A pH electrode makes contact with the sample through a thin film of salt solution. This sleeve forms the film on the glass, and the user slides it to flush a clogged junction.

From the wide end of the ground taper, going toward the tip:
- 0 to 9 mm: the taper, 8.4 mm down to 7.5 mm across.
- 4.5 mm: a 1 mm port, from which the solution comes.
- 12.7 mm: a silicone O-ring of 1.5 mm cord, in a groove 5.8 mm across at its root.
- Beyond: a 7 mm glass bulb, over which the sleeve is fitted before the ring.

It must hold itself on the taper, slide 3 mm toward the tip, and be stopped there by the ring. Solution needs a way out above the ring. Nothing may stand outside the 12 mm shaft. Samples run from pH 0 to 14 and 0 to 80 °C. Quantity: 3,000 a year.

PTFE withstands the whole pH range and is soft enough to settle against ground glass. I turn it from bar, boring taper and skirt from one end so that they share an axis.

The tapered bore is 0.06 mm under the glass on diameter, which gives the grip. At 80 °C, 60 K of warming opens it by about 8 x 60 x 0.00012 = 0.058 mm, so hardly any is left; hot samples must be tested. The port has about 4 mm of fitted taper on either side of it.

Below the taper the bore steps out to an 8.3 mm skirt, which squeezes the O-ring by about 0.25 mm and brakes the sleeve. After 3 mm the step meets the ring. By then the taper has opened 0.12 mm all round.

Two 1.2 mm outlets cross the skirt above the ring; at full travel, solution leaves at the wide end instead. The narrowest bore, 7.44 mm, passes the bulb, and the outside is 11.5 mm.

The part in FreeCAD (millimetres):

```python
"""Junction sleeve. The wide end of the taper is at z = -90, and the tip lies toward -z."""

import FreeCAD as App
import Part
from FreeCAD import Vector

TAPER = [(4.2, -90), (3.75, -99)]  # 1 in 10
COLLAR_D, COLLAR_END, COLLAR_GRIP = 11.5, -103.5, 0.03
SKIRT_BORE = 8.3
OUTLET_D = 1.2
OUTLET_Z = -100.5
CHAMFER = 0.5


def turned(points):
    """A solid of revolution about z through corners (r, z)."""
    corners = [Vector(x, 0, z) for x, z in points]
    face = Part.Face(Part.makePolygon(corners + corners[:1]))
    return face.revolve(Vector(0, 0, 0), Vector(0, 0, 1), 360)


(wide, top), (narrow, step) = TAPER
r, c, skirt = COLLAR_D / 2, CHAMFER, SKIRT_BORE / 2
sleeve = turned([(narrow - COLLAR_GRIP, step), (skirt, step), (skirt, COLLAR_END + 0.3), (skirt + 0.3, COLLAR_END), (r - c, COLLAR_END), (r, COLLAR_END + c),
                 (r, top - c), (r - c, top), (wide - COLLAR_GRIP, top)])
outlet = Part.makeCylinder(OUTLET_D / 2, 2 * COLLAR_D, Vector(0, -COLLAR_D, OUTLET_Z), Vector(0, 1, 0))

result = sleeve.cut(outlet)
Part.show(result)
```
